This body joins motor, gearbox and hand in a 230 V double-insulated drill, 100,000 a year, under 200 N feed and 6 N m twist, with 8 mm of surface path from brushes to outside. From the motor axis and the open front face, in mm: a gearbox cover 68 wide closes the front on three 4.2 tapping screws (25.6 up, 24 to each side; 35 down); a field 58 across lies 30 to 62 back; a 19.5 rubber bearing cup lies 101 to 107 back; an M5 bolt through an air baffle crosses 33 up, 20.5 back. Brush holders and a rear cap meet it 82 back, and the 31 wide handle below holds a 32 x 24 x 16 switch, a capacitor and a cord guard's 11.4 x 12.8 neck, behind a removable left-hand cover. Two 3.5 tapping screws, 23.3 above and below the axis, hold the field; 2.9 ones hold brush holders, rear cap, cord clamp and handle cover. A rating plate 30 long and 0.5 thick lies sunk in the top, its middle 45 back.

The body is the outer insulation as well as the frame, so I mould it in flame-retardant nylon with 30% glass. The barrel is a closed tube: field and rear bearing then sit in one moulding and stay in line, which a seam through both seats would not ensure.

Four ribs grip the field. Their 58 mm seat has no draft over 29 mm, so they hold along its length, and 3 mm ledges stop it at the back. The rubber cup is squeezed into a 19 mm seat in a tower behind the rear wall, with windows for brushes and air ahead of it.

Below the neck, only the right half of the handle belongs to this piece. The open left side lets switch and wires be laid in, between notched ribs 1.5 mm thick. Walls are about 2.7 mm, and the screw bosses are cored from behind to avoid sink marks. A spigot stands 3 mm past the rear seam and lengthens the surface path beside the brushes.

The part in build123d (millimetres):

```python
"""Motor housing.

The origin is on the motor axis at the open front face; x points down the handle, y to the left side, z forward to the gearbox.
"""

import math
from functools import cache
from build123d import *

ADD, CUT, KEEP = Mode.ADD, Mode.SUBTRACT, Mode.INTERSECT
WALL = 2.7
SEAM, LIP_H = -82, 3
MOUTH = (0, -45.5, 33.5, 34, -3, 2.8, 2.4)
TAIL = (SEAM, -42, 41, 33, -3, 2.8, 2)
BARREL = [(-105, -40, 41, 32.7, -3, 2.8, 2), TAIL, (-56, -43.8, 39, 33.3, -3, 2.8, 2.05), (-28, -45, 35, 33.7, -3, 2.8, 2.3), MOUTH]
MOTOR_ROOM = [(SEAM + 2.5, -39.4, 29.9, 30.3, -3, 2.8, 2.4), (-54, -41.2, 30.2, 30.6, -3, 2.8, 2.4), (-27, -42.3, 30.5, 30.95, -3, 2.8, 2.4), (1, -42.8, 30.8, 31.3, -3, 2.8, 2.4)]
FLOOR_R = 1500
CAP_SCREWS = [(-20.5, -105), (20.5, -105)]  # x, z
POST_TOP = 14
PILOT_D = 2.3
BOLT_X, BOLT_Z, BOLT_SEAT = -33, -20.5, 28.7  # a thin nut on a cross bolt that keeps the baffle
PLATE_X, PLATE_Z, PLATE_SLOPE = -44.5, -45, 2.4
PLATE_L, PLATE_T, PLATE_FLAT, PLATE_R, PLATE_WRAP, PLATE_LEG = 30, 0.5, 13, 26, 47.5, 2
GRIP = [(20, -76, -10, 20), (32, -74, -15, 17.5), (44, -72.3, -20.3, 15.8), (58, -73, -26, 15), (76, -75.3, -28.5, 15.2), (95, -77, -29.3, 15.7),
        (122, -77.5, -34, 15.5), (140, -76.6, -38.7, 14.3), (148, -75.5, -41, 13.3)]
GRIP_END, BLEND = 153, 8
GRIP_TIP = [(151.5, -72.5, -43.3, 11.3), (GRIP_END, -67, -46, 8.8)]
GRIP_ROOM_TIP = [(GRIP_END - WALL, -70, -44.8, 9.3)]
COVER_EDGE = [(27.2, -77.8), (27.2, -44.3), (55, -2.5), (170, -2.5), (170, -90), (55, -90), (55, -77.8)]  # x, z
GRIP_SCREWS = [(40, -46.6), (118, -68.8), (120, -44.1)]  # x, z
BOSS_TOP = 5.5
SWITCH_AT = Pos(66, 0, -19.7) * Rot(0, 12, 0)  # the middle of the trigger's face
SWITCH_BOX = (4, -27, 32, 16, 24)  # its middle in x and z, and its size
TRIGGER_W = 18
TRIGGER_T = 12
CAPACITOR_BOX = (101, -41, 18, 13, 6)
GUARD_Z = -55.6
GUARD_LEAN = 14
GUARD_NECK = (11.4, 12.8, 3.5)  # its size and corner radius
GUARD_AT = Pos(GRIP_END, 0, GUARD_Z) * Rot(0, 90 - GUARD_LEAN, 0)
CLAMP_AT = GUARD_AT * Pos(0, 0, -19)
CLAMP_SPAN = 14.5
CLAMP_GAP = 6
SADDLES = 4.2
FIELD_D = 58
STACK = (-62, -30)
BAFFLE_Z = -17
FIELD_SCREWS = [(-23.3, 0), (23.3, 0)]
FIELD_RIBS, FIELD_LEDGE = [(45, BAFFLE_Z), (-45, BAFFLE_Z), (158, STACK[1]), (-158, STACK[1])], 3  # angle, and z of the front end
COMMUTATOR_D = 20
SEAT_D = 19
SEAT_W = 6
REAR_SEAT = -107
WINDOW_Z = -98
BRUSH_W = 5
HOLDER_SCREW = (8.5, 21)
BRUSH_TURNS = (0, 180)
LUG_X = 35
LUG_R = 6
TOP_SCREWS = [(-25.6, 24), (-25.6, -24)]
CORNERS = [Pos(x, y) * Rot(0, 0, math.copysign(135, y)) * Pos(7.5, 0) for x, y in TOP_SCREWS]  # the middle of a rib, 15 long, from each of these screws out into the wall


def oval(z, top, bottom, half, widest, full_top, full_bottom):
    """The outline that one row describes."""
    points = []
    for k in range(24):
        c, s = math.sin(k * math.pi / 12), -math.cos(k * math.pi / 12)
        n, reach = (full_bottom, bottom - widest) if c > 0 else (full_top, widest - top)
        r = (abs(c) ** n + abs(s) ** n) ** (-1 / n)
        points.append((widest + reach * r * c, half * r * s, z))
    return Wire(Edge.make_spline(points, periodic=True, parameters=list(range(25))))


def even(rows, count):
    """Rows at even steps, on curves that pass through the given ones and never overshoot them."""
    steps = [math.dist(a[:4], b[:4]) for a, b in zip(rows, rows[1:])]
    rates = [[(v - u) / h for u, v in zip(a, b)] for a, b, h in zip(rows, rows[1:], steps)]
    slopes = [rates[0], *([2 * p * q / (p + q) if p * q > 0 else 0 for p, q in zip(a, b)] for a, b in zip(rates, rates[1:])), rates[-1]]
    for i in range(count):
        s, k = i * sum(steps) / (count - 1), 0
        while k < len(steps) - 1 and s > steps[k]:
            s, k = s - steps[k], k + 1
        t, h = s / steps[k], steps[k]
        yield [(1 + 2 * t) * (1 - t) ** 2 * a + t * (1 - t) ** 2 * h * p + t * t * (3 - 2 * t) * b + t * t * (t - 1) * h * q
               for a, b, p, q in zip(rows[k], rows[k + 1], slopes[k], slopes[k + 1])]


def lofted(rows, count=0):
    return Solid.make_loft([oval(*row) for row in (even(rows, count) if count else rows)], ruled=len(rows) == 2)


def inset(row, by, z=None):
    return (row[0] if z is None else z, row[1] + by, row[2] - by, row[3] - by, *row[4:])


def side(x, z):
    """A place whose z axis points to the drill's left side."""
    return Pos(x, 0, z) * Rot(-90, 0, 0)


def peg(d, z0, z1, draft=0, mode=ADD):
    """A round feature, d across at z0, that narrows by the draft toward z1."""
    end = d - 2 * abs(z1 - z0) * math.tan(math.radians(draft))
    axis = Plane((0, 0, z0), x_dir=(1, 0, 0), z_dir=(0, 0, z1 - z0))
    add(Solid.make_cone(d / 2, end / 2, abs(z1 - z0), axis) if draft else Solid.make_cylinder(d / 2, abs(z1 - z0), axis), mode=mode)


def bar(w, l, z0, z1, draft=0, mode=ADD):
    """A rectangular feature, w by l at z0, that narrows by the draft toward z1."""
    lean = abs(z1 - z0) * math.tan(math.radians(draft))
    base = Plane((0, 0, z0), x_dir=(0, 1, 0) if z1 > z0 else (0, -1, 0), z_dir=(1, 0, 0))
    add(base * Pos(-l / 2, 0, -w / 2) * Solid.make_wedge(l, abs(z1 - z0), w, lean, lean, l - lean, w - lean), mode=mode)


def lug(z0, z1, draft=0):
    """The lobe along the underside that takes the bottom screw."""
    with BuildPart() as part:
        for z in (z0, z1):
            less = z * math.tan(math.radians(draft))
            flank = [(LUG_X + x - less, y - less) for x, y in ((-7, 17), (-2.3, 9), (1, 6.4), (4.5, 4.2))]
            with BuildSketch(Plane.XY.offset(z)):
                with BuildLine():
                    curve = Spline(*flank, (LUG_X + LUG_R - less, 0), *((x, -y) for x, y in flank[::-1]), tangents=[(1, -1), (-1, -1)])
                    Polyline(curve @ 1, (LUG_X - 12, 0), curve @ 0)
                make_face()
        loft()
    return part.part


@cache
def barrel_and_grip(wall):
    """The barrel blended into the grip: its outside, or with a wall its inside."""
    rows = [inset(row, wall) for row in GRIP] + (GRIP_ROOM_TIP if wall else GRIP_TIP)
    with BuildPart() as part:
        add(lofted([inset(row, wall) for row in BARREL]))
        add(Plane((0, 0, 0), x_dir=(0, 0, 1), z_dir=(1, 0, 0)) * lofted([(*row, (row[1] + row[2]) / 2, 3, 3) for row in rows], 36))
        fillet(part.edges().filter_by(lambda edge: GRIP[0][0] < edge.bounding_box().min.X < GRIP[2][0]), BLEND + wall)
    return part.part


def cover_window(gap=0):
    """The prism within which the grip cover lies."""
    with BuildPart() as window:
        with BuildSketch(Plane.XZ.offset(-40)) as edge:
            Polygon(COVER_EDGE, align=None)
            fillet(edge.vertices().group_by(Axis.X)[0], 3.5)
            if gap:
                offset(amount=-gap)
        extrude(amount=70, dir=(0, -1, 0), taper=0.7)
    return window.part


def left_side():
    return Pos(0, 100, 0) * Solid.make_box(500, 200, 500).translate((-250, -100, -250))


def nest(edge):
    """Notched ribs, from a side wall of the grip up to edge, that shut in switch and capacitor"""
    way = -math.copysign(1, edge)
    with BuildPart() as ribs:
        for place, (x, z, w, t, l), along, across in ((SWITCH_AT, SWITCH_BOX, 4, (-11, 11)), (Pos(), CAPACITOR_BOX, 0, (0,))):
            with Locations(place * side(x, z)):
                with Locations((0, along)):
                    bar(w + 7, 1.5, edge, -way * 18, -0.6)
                with Locations([(u, 0) for u in across]):
                    bar(1.5, l + 30 if w > 20 else l + 7, edge, -way * 18, -0.6)
                bar(w + 0.2, l + 0.2, -way * (t / 2 + 0.05), 0, -1, CUT)
        with Locations(SWITCH_AT * side(0, -10)):
            bar(TRIGGER_W + 0.8, 20, -way * (TRIGGER_T / 2 + 0.4), 0, -1, CUT)
    return ribs.part


def grip_openings():
    """Where the trigger and the cord guard pass through the seam of the grip."""
    with BuildPart() as openings:
        with Locations(SWITCH_AT * side(0, -7)):
            for way in (-1, 1):
                bar(TRIGGER_W + 0.8, 15, way * (TRIGGER_T / 2 + 0.4), 0, -1)
        with BuildSketch(Plane.YZ.offset(GRIP_END + 1)):
            with Locations((0, GUARD_Z)):
                RectangleRounded(*GUARD_NECK)
        extrude(amount=-WALL - 2)
    return openings.part


def grip_core():
    """The room in the housing's half of the grip, with the place of the cover"""
    with BuildPart() as core:
        add(barrel_and_grip(WALL))
        add(left_side())
        add(cover_window(), mode=KEEP)
        add(nest(-2), mode=CUT)
        with Locations([side(*at) for at in GRIP_SCREWS]):
            peg(6.2, BOSS_TOP, -18, -0.7, CUT)
            peg(PILOT_D, BOSS_TOP + 1, -10)
        with Locations(CLAMP_AT * side(0, 0)):
            with GridLocations(0, SADDLES, 1, 2):
                bar(CLAMP_SPAN, 1.4, -CLAMP_GAP / 2, -18, -0.7, CUT)  # saddles for the cord
            with GridLocations(CLAMP_SPAN, 0, 2, 1):
                peg(6, CLAMP_GAP / 2, -18, -0.7, CUT)
                peg(PILOT_D, CLAMP_GAP, -8.5)
        add(grip_openings())
    return core.part


def motor_core():
    """The room for the motor, with its ribs, bosses and rear bearing seat"""
    floor = MOTOR_ROOM[0][0]
    with BuildPart() as core:
        add(lofted(MOTOR_ROOM))
        with Locations((0, 0, floor + 0.8 - FLOOR_R)):
            Sphere(FLOOR_R, rotation=(90, 0, 0), mode=CUT)  # the floor thickens toward the bearing tower
        for angle, end in FIELD_RIBS:
            with Locations(Rot(0, 0, angle) * Pos(FIELD_D / 2 - FIELD_LEDGE + 10, 0)):
                bar(20, 2.7, floor - 1, end, 0.55, CUT)
        peg(FIELD_D, STACK[0], STACK[1] - 3)  # the ribs grip the field in a seat without draft, and it stands on their ledges
        peg(FIELD_D, STACK[1] - 3, BAFFLE_Z + 1, -2)
        with Locations(CORNERS):
            bar(15, 9.3, floor - 1, 0, 0.55, CUT)
        with Locations(TOP_SCREWS):
            peg(8.3, BAFFLE_Z, 0, 0.6, CUT)
            peg(3.4, 1, BAFFLE_Z - 1)
        with Locations((LUG_X, 0)):
            peg(5.6, 1, -12, 1)
            peg(3.4, -11, -28.5)
        with Locations(FIELD_SCREWS):
            peg(7.2, STACK[0], floor - 1, -0.7, CUT)
            peg(2.8, STACK[0] + 1, floor + 3.3)
        for turn in BRUSH_TURNS:
            with Locations(Rot(0, 0, turn) * Pos(*HOLDER_SCREW)):
                peg(6.2, floor + 5, floor - 1, -2, CUT)
                peg(PILOT_D, floor + 6, SEAM)
            with Locations(Rot(0, 0, turn) * Pos(-10, 22)):
                peg(9, floor + 1, SEAM, 1)  # air, and the brush's lead
        peg(COMMUTATOR_D + 4, floor + 1, REAR_SEAT + SEAT_W + 1, 1)
        bar(34, 9, floor + 1, WINDOW_Z, 1)  # air windows
        bar(BRUSH_W + 4.4, 30, floor + 1, WINDOW_Z, 1)  # brush windows
        peg(SEAT_D, WINDOW_Z, REAR_SEAT)
        peg(14, REAR_SEAT + 1, REAR_SEAT - 4, 1)
        for x, z in CAP_SCREWS:
            with Locations((x, POST_TOP - 5)):
                bar(2.8, 5, floor + 1, SEAM - 10, 0.6)  # cores out the post
    return core.part


def boss_cores():
    """The room behind the two top screw bosses and beside the bottom one, open to the rear"""
    with BuildPart() as cores:
        with Locations([corner * Pos(-8.4, 0) for corner in CORNERS]):
            bar(6.8, 8.5, BAFFLE_Z, SEAM - 3, -0.55)
        with Locations((LUG_X - 1.5, 7.3), (LUG_X - 1.5, -7.3)):
            bar(4.4, 7.4, -21, SEAM - 3, -0.55)
    return cores.part


def cap_pilots():
    with BuildPart() as pilots:
        with Locations([side(*at) for at in CAP_SCREWS]):
            peg(PILOT_D, POST_TOP - 11, POST_TOP + 1)
    return pilots.part


def plate_band(r0, r1, length, wrap, crown=0):
    """A band between two radii that follows the top of the housing."""
    with BuildPart() as band:
        with BuildSketch(Plane.XY.offset(-length / 2)):
            with BuildLine():
                inner, outer = (CenterArc((PLATE_R + crown, PLATE_FLAT / 2), r, 180, -wrap) for r in (r0, r1))
                Polyline(inner @ 0, (PLATE_R - r0, 0), (PLATE_R - r1, 0), outer @ 0)
                Polyline(inner @ 1, inner @ 1 + (inner % 1) * PLATE_LEG, outer @ 1 + (outer % 1) * PLATE_LEG, outer @ 1)
            make_face()
            mirror(about=Plane.XZ)
        extrude(amount=length)
    return band.part


PLATE_AT = Pos(PLATE_X, 0, PLATE_Z) * Rot(0, -PLATE_SLOPE, 0)


def housing_outside():
    with BuildPart() as housing:
        add(lofted([inset(TAIL, 2.65, SEAM + 1), inset(TAIL, 2.95, SEAM - LIP_H)]))  # spigot for the cap; beside the brushes it makes the creepage path over 8 mm
        add(lofted([inset(TAIL, 4.3, SEAM + 2), inset(TAIL, 4.15, SEAM - LIP_H - 1)]), mode=CUT)
        with BuildSketch(Plane.XY.offset(SEAM + 2)):
            with Locations((-40, 0)):
                Rectangle(20, 28)
            with Locations((3, 0)):
                Rectangle(42, 80)
        extrude(amount=-LIP_H - 3, mode=KEEP)
        add(barrel_and_grip(0).split(Plane.XY.offset(SEAM)))
        add(lug(-24, 0))
        peg(COMMUTATOR_D + 9, SEAM + 1, REAR_SEAT + SEAT_W - 1.5, 1)  # bearing tower
        peg(SEAT_D + 5.4, REAR_SEAT + SEAT_W - 1, REAR_SEAT - 2.3, 1)
        for x, z in CAP_SCREWS:
            with Locations((x, POST_TOP - 4.85)):
                bar(6.4, 10, SEAM + 1, z - 3.3, 0.55)  # post
        add(PLATE_AT * plate_band(PLATE_R - PLATE_T - 0.02, PLATE_R + 3, PLATE_L + 0.6, PLATE_WRAP + 1, 0.07), mode=CUT)
        with Locations(side(BOLT_X, BOLT_Z), side(BOLT_X, BOLT_Z) * Rot(180, 0, 0)):
            peg(10, BOLT_SEAT, 20, -3)
            peg(10.6, BOLT_SEAT + 1.3, 40, -3, CUT)
            peg(5.4, 15, 40, 0, CUT)
        with Locations(side(BOLT_X, BOLT_Z) * Rot(180, 0, 0)):
            peg(9.7, BOLT_SEAT, 40, -1, CUT)
        with BuildSketch(Plane(side(BOLT_X, BOLT_Z) * Pos(0, 0, BOLT_SEAT))):  # keeps the nut from turning
            RegularPolygon(4.1, 6, major_radius=False, rotation=30)
        extrude(amount=3, mode=CUT)
    return housing.part


with BuildPart() as housing:
    add(housing_outside())
    for core in (motor_core(), grip_core(), boss_cores(), cap_pilots()):
        add(core, mode=CUT)

result = housing.part
```
